In this box on top of a 45 kW motor the installer joins supply cables to six motor leads, which rise 42 mm apart in two rows, with 116 mm between the rows, through an opening in a flat seat of 180 × 198 mm. From the seat's centre, four M10 threads lie on a 152 mm square, and a sponge gasket between seat and box must end up 2 mm thick; a terminal board on two M8 screws 142 mm apart has its underside 32 mm above the seat and studs that end 88 mm above it, and an earth clamp needs a 24 × 26 mm pad with an M10 thread. Two M50 × 1.5 entries with heads 67 mm across corners face one side, a lid with a flat 266 × 294 mm joint and M8 bolts on 240 × 268 mm closes the box at any angle, and each of 4,000 a year must resist water jets and conduct earth to the frame.

Cast iron takes knocks and threads, and carries the earth itself. Sand casting forms the tub, pedestals and bosses together.

The lid joint slopes by 20°. The wall is about 125 mm high at the entries, where the heads need it, and only about 29 mm opposite, so spanners reach the studs from that side. Everything on the floor leans with the joint, so that the pattern draws square to it.

Walls are 7 mm. Bosses thicken the entries to 13 mm, more than eight pitches of thread, and one raised face is machined flat across both so that any gland seats well. The entries are 110 mm apart, which leaves 43 mm between the heads for a spanner.

The entry bosses stand 4.5 mm off the inner wall, and the mould draws at only 20° to that wall. A plain conical boss, with its underside at 58° to the wall, would lock in the sand. So the lower half of each boss runs out down the wall over 14 mm, at 18° to it, and the sand under it gets past with 2° of draft.

Round the M10 bolts, lands of 20 mm stand 2 mm proud of the underside. They stop the gasket at its thickness and touch the seat bare, which carries the earth. Two slots in the floor pass the lead rows and leave the middle closed.

The part in CadQuery (millimetres):

```python
"""Terminal box. The origin is over the seat's centre on the box's underside, 2 mm above the seat; the entries face -Y."""

from math import cos, radians, tan
import cadquery as cq

STOCK, DRAFT = 3, 2  # on castings
SEAT_LENGTH = 180
SEAT_WIDTH = 198
EARTH_PAD, EARTH_TAP_DEPTH, EARTH_SEAT = (24, 26), 26, 38  # the clamp's legs straddle the pad, also over a 25 mm2 conductor
GASKET_GAP = 2
BOX_WALL = 7
BOX_SHIFT = -23
BOX_NEAR = -122
SLOPE = 20
JOINT = cq.Location((BOX_SHIFT, 9, 77), (-SLOPE, 0, 0))
RIM = (266, 294, 14)
LID_BOLTS = (240, 268)
LID_TAP_DEPTH, LID_DRILL_DEPTH = 17, 34
ENTRY_D = 50
ENTRY_Z = 66
ENTRY_SPAN = 110
ENTRY_FACE, ENTRY_PAD, ENTRY_PAD_TOP = BOX_NEAR - 1.5, 208, 112
ENTRY_WALL = 13
SEAT_LAND = 20
LAND_STOCK = GASKET_GAP + STOCK
BOX_BOLTS, FLOOR_Z, PEDESTAL_Z, BOX_EARTH = 152, 9, 30, (-110, -54, 42)
BOARD_SCREWS = 142
LEAD_Y = 58


def pos(x, y, z):
    return cq.Location((x, y, z))


def rounded(length, width, radius):
    """A rectangle with rounded corners."""
    return cq.Sketch().rect(length, width).vertices().fillet(radius)


def cone(place, bottom, top, height):
    """A cone that hangs down from its place."""
    return cq.Solid.makeCone(bottom, top, height, cq.Vector(0, 0, -height)).moved(place)


def drilled(body, *sets):
    """Sinks sets of holes, each given as (places, diameter, depth)."""
    for places, d, depth in sets:
        for place in places:
            body = body.cut(cq.Workplane(cq.Plane(place)).circle(d / 2).extrude(-depth))
    return body


def spotfaces(places, d, above=6):
    return [place * pos(0, 0, above) for place in places], d, above


def corners(length, width, z=0):
    return [pos(x * length / 2, y * width / 2, z) for x, y in ((1, 1), (-1, 1), (-1, -1), (1, -1))]


ENTRIES = [cq.Location((BOX_SHIFT + side * ENTRY_SPAN / 2, ENTRY_FACE, ENTRY_Z), (90, 0, 0)) for side in (-1, 1)]
PEDESTALS = [pos(side * BOARD_SCREWS / 2, 0, PEDESTAL_Z) for side in (-1, 1)]
EARTH_PEDESTAL = pos(*BOX_EARTH)


def box_mouth(inset):
    """Length, width and corner radius of the box's wall at the joint."""
    return 252 - 2 * inset, 2 * (JOINT.toTuple()[0][1] - BOX_NEAR - inset) / cos(radians(SLOPE)), 36 - inset


def tub(inset):
    """The terminal box's outer body, or the room in it."""
    floor = rounded(244 - 2 * inset, -2 * (BOX_NEAR + inset), 18 - inset)
    return (
        cq.Workplane()
        .placeSketch(floor.moved(pos(BOX_SHIFT, 0, 4 + inset)), rounded(*box_mouth(inset)).moved(JOINT))
        .loft()
        .faces("<Z")
        .edges()
        .fillet(4 if inset else 7)
    )


def terminal_box_casting():
    """Drawn square to its joint, so that all on its floor leans by more than the slope."""
    lean = SLOPE + 3
    rim = (
        cq.Workplane(cq.Plane(JOINT * pos(0, 0, STOCK)))
        .placeSketch(rounded(*RIM))
        .extrude(-STOCK - 7, taper=DRAFT)
    )
    box = tub(0).union(rim)
    for place in corners(*LID_BOLTS):
        box = box.union(cone(JOINT * place, 9, 11, 14))
    for side in (-1, 1):  # ribs run down the corners from the upper bolts
        rib = (
            cq.Workplane()
            .placeSketch(
                rounded(14, 36, 5).moved(JOINT * pos(side * 117, -122, -5)),
                rounded(6, 10, 2).moved(pos(BOX_SHIFT + side * 115, -110, 22)),
            )
            .loft()
        )
        box = box.union(rib)
    pad = (  # raised face for the glands
        cq.Sketch()
        .polygon([
            (-ENTRY_PAD / 2, 0),
            (ENTRY_PAD / 2, 0),
            (ENTRY_PAD / 2 + 2, 109),
            (-ENTRY_PAD / 2 - 2, 109),
            (-ENTRY_PAD / 2, 0),
        ])
        .vertices("<Y")
        .fillet(8)
    )
    box = box.union(cq.Workplane("XZ", origin=(BOX_SHIFT, ENTRY_FACE - STOCK, 12)).placeSketch(pad).extrude(-9))
    seat = (
        cq.Workplane(origin=(0, 0, 5))
        .placeSketch(rounded(SEAT_LENGTH + 4, SEAT_WIDTH + 4, 8))
        .extrude(-5 - LAND_STOCK, taper=lean)
    )
    box = box.union(seat).cut(tub(BOX_WALL))
    box = box.cut(cq.Workplane(cq.Plane(JOINT)).placeSketch(rounded(*box_mouth(BOX_WALL))).extrude(STOCK))
    for place in ENTRIES:  # bosses lengthen the entries' threads, and run out down the wall at 18 degrees to let the sand past
        boss = (
            cq.Workplane()
            .placeSketch(
                cq.Sketch().circle(46).moved(place * pos(0, -10, -5)),
                cq.Sketch().circle(31).moved(place * pos(0, 0, -ENTRY_WALL)),
            )
            .loft()
        )
        box = box.union(boss)
    for place in PEDESTALS:
        box = box.union(cone(place * pos(0, 0, STOCK), 9.5 + 24 * tan(radians(lean)), 9.5, 24))
    earth = (
        cq.Workplane()
        .placeSketch(
            rounded(*EARTH_PAD, 2).moved(EARTH_PEDESTAL * pos(0, 0, STOCK)),
            rounded(EARTH_PAD[0] + 2, EARTH_PAD[1] + 16, 2).moved(EARTH_PEDESTAL * pos(0, -8, FLOOR_Z - BOX_EARTH[2])),
        )
        .loft()
    )
    box = box.union(earth)
    for y in (-LEAD_Y, LEAD_Y):  # lead slots
        slot = (
            cq.Workplane(cq.Plane(cq.Location((0, y, 5), (-SLOPE, 0, 0)) * pos(0, 0, 15)))
            .placeSketch(rounded(116, 28, 10))
            .extrude(-32, taper=DRAFT)
        )
        box = box.cut(slot)
    return box


def gasket_face(body, bolts, land):
    """Cuts the underside back for its gasket. The lands bear iron on iron: they set the squeeze and carry the earth across"""
    cut = cq.Workplane().rect(400, 400).extrude(-LAND_STOCK)
    return body.cut(drilled(cut, (bolts, land, GASKET_GAP)))


bolts, lid_bolts = corners(BOX_BOLTS, BOX_BOLTS, FLOOR_Z), [JOINT * place for place in corners(*LID_BOLTS)]
box = terminal_box_casting()
box = box.cut(cq.Workplane(cq.Plane(JOINT)).rect(400, 400).extrude(50))
box = gasket_face(box, corners(BOX_BOLTS, BOX_BOLTS), SEAT_LAND)
box = box.cut(
    cq.Workplane(origin=(BOX_SHIFT, ENTRY_FACE - STOCK, 0))
    .rect(ENTRY_PAD + 8, 2 * STOCK)
    .extrude(ENTRY_PAD_TOP)
)
box = drilled(
    box,
    (lid_bolts, 8, LID_TAP_DEPTH), (lid_bolts, 6.8, LID_DRILL_DEPTH),
    spotfaces(bolts, 24), (bolts, 11, FLOOR_Z + GASKET_GAP),
    spotfaces(PEDESTALS, 24), (PEDESTALS, 8, 17),
    spotfaces([EARTH_PEDESTAL], EARTH_SEAT), ([EARTH_PEDESTAL], 10, EARTH_TAP_DEPTH),
    (ENTRIES, ENTRY_D, ENTRY_WALL + 1),
)

result = box
```
